A camera mast is raised by a 16-tooth stainless pinion, module 1.25 and 24 mm wide, at 55 mm centres. Design the gear that it drives. This gear is also the middle of a slipping clutch: when the mast is struck, it must slip on its hub at 18 N m and go on working from wherever it stops.

From its midplane: the hub's plain seat is 25.94 mm in diameter. Two brake linings, 50 mm outside, 26.6 inside and 3 mm thick, lie one on each side. They are squeezed with 1,550 N between a 50 mm shoulder and a 52 mm pressure plate, whose faces stand 10 mm from the midplane.

The mast's foot leaves a radius of 47.8 mm free. Mast travel is 90 degrees, at 13 degrees a second. The place is open to rain and dirt. Twenty a year.

Centres of 55 mm at module 1.25 make 88 teeth in all, so this gear has 72. Its tip radius is 46.25 mm, inside the free 47.8.

The mast moves only a quarter turn, but after each slip other teeth meet the pinion. A toothed segment would run out, so the ring is complete.

Slip torque puts 18 / 0.045 = 400 N on the teeth. Over 24 mm of width that is light for 7075, and hard anodising guards teeth and lining faces against wear. The blank is turned first, then hobbed.

The clamping faces are 20 mm apart and the linings take 6, so the web is 14 mm thick. The rim keeps the full 24 mm, which leaves a recess 5 mm deep on each side. The linings lie sheltered in these. At 54 mm in diameter they clear the pressure plate by 1 mm all round. The 26 mm bore turns freely on its seat, with no key.

The part in CadQuery (millimetres):

```python
"""Lift wheel."""

import math
import cadquery as cq

LEAD = 0.5
LIFT_MODULE = 1.25
LIFT_TEETH = 72
LIFT_W = 24
BACKLASH = 0.15
CLUTCH_SEAT = 26
DISC_RECESS = 54
DISC_SUNK = 5
WEB_X = LIFT_W / 2 - DISC_SUNK


def gear_outline(module, teeth, backlash=BACKLASH):
    """Involute teeth of 20 degrees, with a tooth on +x."""
    pitch, pressure = module * teeth / 2, math.radians(20)
    base, root, tip = pitch * math.cos(pressure), pitch - 1.25 * module, pitch + module

    def involute(r):
        return math.tan(math.acos(base / r)) - math.acos(base / r)

    def half(r):
        return (math.pi * module / 2 - backlash) / (2 * pitch) + involute(pitch) - involute(max(r, base))

    def point(r, way, n):
        angle = 2 * math.pi * n / teeth + way * half(r)
        return (r * math.cos(angle), r * math.sin(angle))

    outline = cq.Workplane("XY").moveTo(*point(root, -1, 0))
    for k in range(teeth):
        outline = (
            outline
            .threePointArc(point(pitch, -1, k), point(tip, -1, k))
            .threePointArc(point(tip, 0, k), point(tip, 1, k))
            .threePointArc(point(pitch, 1, k), point(root, 1, k))
            .threePointArc(point(root, 0, k + 0.5), point(root, -1, k + 1))
        )
    return outline.close()


wheel = (
    gear_outline(LIFT_MODULE, LIFT_TEETH)
    .extrude(LIFT_W / 2, both=True)
    .faces(">Z").workplane().hole(CLUTCH_SEAT)
    .faces(">Z").workplane().hole(DISC_RECESS, DISC_SUNK)
    .faces("<Z").workplane().hole(DISC_RECESS, DISC_SUNK)
)

# Lead-ins on the clutch seat and on the mouths of the disc recesses
result = (
    wheel.edges("%CIRCLE")
    .filter(lambda e: e.IsClosed() and (e.radius() < CLUTCH_SEAT / 2 + 1 or abs(e.Center().z) > WEB_X + 1))
    .chamfer(LEAD)
)
```
